- Job: cylinder and backbone of a three-jaw air gripper. 1,000 a year, coolant mist, 6 bar.
- Datum: rear face z = 0; front face z = 36. Angles are seen from the front.
- Piston: 31.85 head with O-ring, rear face at z = 11, 5.9 travel. A 22 boss on its front meets the stop at z = 30.5; the head itself halts at z = 27.9, short of the front port. Its 15.9 rod leaves forwards through a 15.5 × 2 O-ring.
- Rear cap: 34.9 across, z = 4 to 8.3, with gasket, held by a 36 mm DIN 472 ring; it goes in from the rear.
- Jaw guide in front: 24 H8 bore 2.2 deep; M3 threads on a 46 circle at 30°, 150°, 270°; 3 mm pin at radius 22.5, 0°.
- Rear housing: 35.9 spigot 2 long; M3 screws reaching 6 in on a 45 circle at 10°, 130°, 250°; 3 mm pin at 180°. The housing's 9.5 thick flange is notched 5 wide at 70° and 110°, in line with the switches.
- M4 mounting screws pass through on the 45 circle at 90°, 210°, 330°.
- Two M5 ports near 270°; two 4 × 20 round switches opposite, removable sideways.
- Both neighbours are 55 across at the joints.

Almost everything here shares one axis, so the body is turned from 6061 bar and fine-bored. The ports and switch grooves are then milled. Hard anodising makes the bore a running surface, and polishing brings it back to Ra 0.4 for the seal.

The outside is 55, flush with both neighbours. Between the 32 bore and the 4.5 mounting holes 4.25 mm remains, plenty at 6 bar. Near the rear, the ring groove comes within 1 mm of the screw counterbores. From the rear the bore steps 36, 35, 33, 32 with sloped lead-ins. The cap's gasket clears the ring groove, and the piston's seal clears the rear port, which opens into the 33 step.

The front wall runs on into a 23.9 spigot, which gives 7.5 mm of length for the rod and its seal groove. The guide's screws go in from the rear, with heads sunk 7 mm.

Each switch groove is 4.2 round with a 2.8 slot, so the switch can't fall out. The rear 12 mm opens to 5 wide. With the notch in the housing's 9.5 flange that makes a window 21.5 long, which lets the 20 mm switch in sideways.

The part in build123d (millimetres):

```python
"""Body."""

import math
from build123d import *

EDGE = 0.3  # broken edges
LEAD = 0.5  # lead-in of seats and pilots
SEAM = 0.4  # chamfer to each side of a joint in the stack
RAMP, RAMP_H = 0.5, 1.4  # 20 degree lead-in for a seal: its depth a side, and its length
SEAT = 0.1  # play of anodised spigots and rods; the coats take up half of it
FLOAT = 0.3  # end play behind a retaining ring; air holds the rear cap back on its ring
M3 = (3, 0.5)
M5 = (5, 0.8)
TAP_ROOM = 3  # pitches drilled beyond a blind thread
SINK = 0.2  # chamfer at the mouth of a hole
JAWS, JAW_ANGLE = 3, 270
BODY_D = 55
BODY_H = 36
BOLT_R = 22.5
MOUNT_ANGLE = 90
MOUNT_D = 4.5
BOLT_CLEAR, BOLT_BORE = 3.4, 6  # for ISO 4762 M3
GUIDE_BOLT_R = 23
GUIDE_BOLT_SEAT = 7
HOUSING_BOLT_ANGLE = 10
HOUSING_BOLT_THREAD = 7.5
PIN_D = 3
PIN_HOLE_H = 6
GUIDE_PIN_ANGLE, HOUSING_PIN_ANGLE = 0, 180  # each clocks its piece on the body
PIN_PRESS = 2.98  # reamed in the body
GLAND = {2: (1.78, 2.65), 1.5: (1.26, 2)}  # depth and width of a sliding seal's groove for each cord: squeezed 11 and 16%, to stroke at 1 bar
CAP_RING = (36, 1.5, 38, 1.6, 5.4, 3.5, 2.5, 7)
MOUTH_D = CAP_RING[0]  # wider than the cap's gasket, which passes the circlip groove untouched
CAP_SEAT_D = MOUTH_D - 2 * RAMP
CAP_RING_Z = 2.5
CAP_RIM_H = 4.3
BORE, BORE_H = 32, 30.5
MOUTH_H = CAP_RING_Z + CAP_RING[3]
CAP_SEAT_H = CAP_RING_Z + CAP_RING[1] + CAP_RIM_H + FLOAT
PORT_RELIEF_D, PORT_RELIEF_END = BORE + 2 * RAMP, 11.5  # the opening port ends here, clear of the piston seal as it goes in
STEM_D = 16  # piston rod
SPIGOT_D, SPIGOT_H = 24, 2  # centres the guide
CAP_RING_GROOVE = (CAP_RING[2], CAP_RING_Z, CAP_RING[3])
ROD_SEAL_GROOVE = (STEM_D - SEAT + 2 * GLAND[2][0], 33, GLAND[2][1])
PORT_SPREAD, OPEN_PORT_Z, CLOSE_PORT_Z = 20, 9, 29
PORT_SPOT_D, PORT_SPOT_H, PORT_SINK_D = 10, 1, 6
PORT_THREAD_H, PORT_DRILL_H, PORT_PASSAGE = 5.5, 7, 1.6
OPEN_PASSAGE_RISE = 1.2  # off the port's centre, past the cap's shoulder
PORTS = [(JAW_ANGLE + PORT_SPREAD, OPEN_PORT_Z, OPEN_PASSAGE_RISE), (JAW_ANGLE - PORT_SPREAD, CLOSE_PORT_Z, 0)]  # ISO 16030 M5
SWITCH_ANGLES = [angle - 180 for angle, *_ in PORTS]
SWITCH_R, SWITCH_GROOVE_D, SWITCH_SLOT = 23, 4.2, 2.8  # round groove for 4 mm cylinder switches
SWITCH_NOTCH, SWITCH_NOTCH_H = 5, 12  # with the flange's notch, a window: a switch is changed from the side, the gripper left on its arm
BODY_SKIN = [(BODY_D, 0, SEAM), (BODY_D, BODY_H, SEAM), (SPIGOT_D - SEAT, BODY_H), (SPIGOT_D - SEAT, BODY_H + SPIGOT_H, LEAD)]
BODY_BORE = [(MOUTH_D, 0, EDGE), (MOUTH_D, MOUTH_H), (CAP_SEAT_D, MOUTH_H + RAMP_H), (CAP_SEAT_D, CAP_SEAT_H), (PORT_RELIEF_D, CAP_SEAT_H), (PORT_RELIEF_D, PORT_RELIEF_END),
             (BORE, PORT_RELIEF_END + RAMP_H), (BORE, BORE_H), (STEM_D, BORE_H, LEAD), (STEM_D, BODY_H + SPIGOT_H, EDGE)]
ABOVE = (Align.CENTER, Align.CENTER, Align.MIN)
FROM_REAR = Rot(X=180)


def polar(radius, angle, z=0):
    return (radius * math.cos(math.radians(angle)), radius * math.sin(math.radians(angle)), z)


def half_section(skin, bore):
    """The face that a turned piece is revolved from, with its corners chamfered."""
    corners = [*skin, *reversed(bore)]
    with BuildSketch(mode=Mode.PRIVATE) as section:
        Polygon(*[(corner[0] / 2, corner[1]) for corner in corners], align=None)
        for d, z, size in (corner for corner in corners if len(corner) == 3):
            chamfer(section.vertices().sort_by_distance((d / 2, z, 0))[0], size)
    return Plane.XZ * section.sketch


def groove_section(groove, mouth_d):
    """The face of a square groove that opens at the diameter mouth_d."""
    floor_d, start, width = groove
    with BuildSketch(mode=Mode.PRIVATE) as section:
        with Locations((min(floor_d, mouth_d) / 2, start)):
            Rectangle(abs(floor_d - mouth_d) / 2, width, align=Align.MIN)
    return Plane.XZ * section.sketch


def tapped_hole(thread, depth):
    """A blind thread with its chamfer and the drilled room under it, at the current locations."""
    d, pitch = thread
    CounterSinkHole(d / 2, d / 2 + SINK, depth, 90)
    Hole((d - pitch) / 2, depth + TAP_ROOM * pitch)


def switch_notches():
    """The faces of the notches through which the switches go in."""
    with BuildSketch(mode=Mode.PRIVATE) as notches:
        with Locations(*[Rot(Z=angle) * Pos(SWITCH_R + SWITCH_NOTCH, 0) for angle in SWITCH_ANGLES]):
            SlotCenterToCenter(2 * SWITCH_NOTCH, SWITCH_NOTCH)
    return notches.sketch


with BuildPart() as body:
    revolve(half_section(BODY_SKIN, BODY_BORE), Axis.Z)
    revolve(groove_section(CAP_RING_GROOVE, BORE), Axis.Z, mode=Mode.SUBTRACT)
    revolve(groove_section(ROD_SEAL_GROOVE, STEM_D), Axis.Z, mode=Mode.SUBTRACT)
    with PolarLocations(BOLT_R, JAWS, MOUNT_ANGLE):
        Hole(MOUNT_D / 2)
    with PolarLocations(GUIDE_BOLT_R, JAWS, JAW_ANGLE), Locations(FROM_REAR):
        CounterBoreHole(BOLT_CLEAR / 2, BOLT_BORE / 2, GUIDE_BOLT_SEAT)
    with PolarLocations(BOLT_R, JAWS, HOUSING_BOLT_ANGLE), Locations(FROM_REAR):
        tapped_hole(M3, HOUSING_BOLT_THREAD)
    with Locations(Pos(polar(BOLT_R, HOUSING_PIN_ANGLE)) * FROM_REAR, Pos(polar(BOLT_R, GUIDE_PIN_ANGLE, BODY_H))):
        CounterSinkHole(PIN_PRESS / 2, PIN_D / 2 + SINK, PIN_HOLE_H, 90)
    with BuildSketch():  # switch grooves
        with Locations(*[Rot(Z=angle) * Pos(SWITCH_R, 0) for angle in SWITCH_ANGLES]):
            Circle(SWITCH_GROOVE_D / 2)
            Rectangle(BODY_D / 2, SWITCH_SLOT, align=(Align.MIN, Align.CENTER))
    extrude(amount=BODY_H, mode=Mode.SUBTRACT)
    extrude(switch_notches(), amount=SWITCH_NOTCH_H, mode=Mode.SUBTRACT)
    for angle, z, rise in PORTS:
        with Locations(Plane(origin=polar(BODY_D / 2 - PORT_SPOT_H, angle, z), x_dir=(0, 0, 1), z_dir=polar(1, angle))):
            Cylinder(PORT_SPOT_D / 2, 2 * PORT_SPOT_H, align=ABOVE, mode=Mode.SUBTRACT)
            CounterSinkHole(M5[0] / 2, PORT_SINK_D / 2, PORT_THREAD_H, 90)
            Hole((M5[0] - M5[1]) / 2, PORT_DRILL_H)
            with Locations((rise, 0)):
                Hole(PORT_PASSAGE / 2, (BODY_D - BORE) / 2)

result = body.part
```
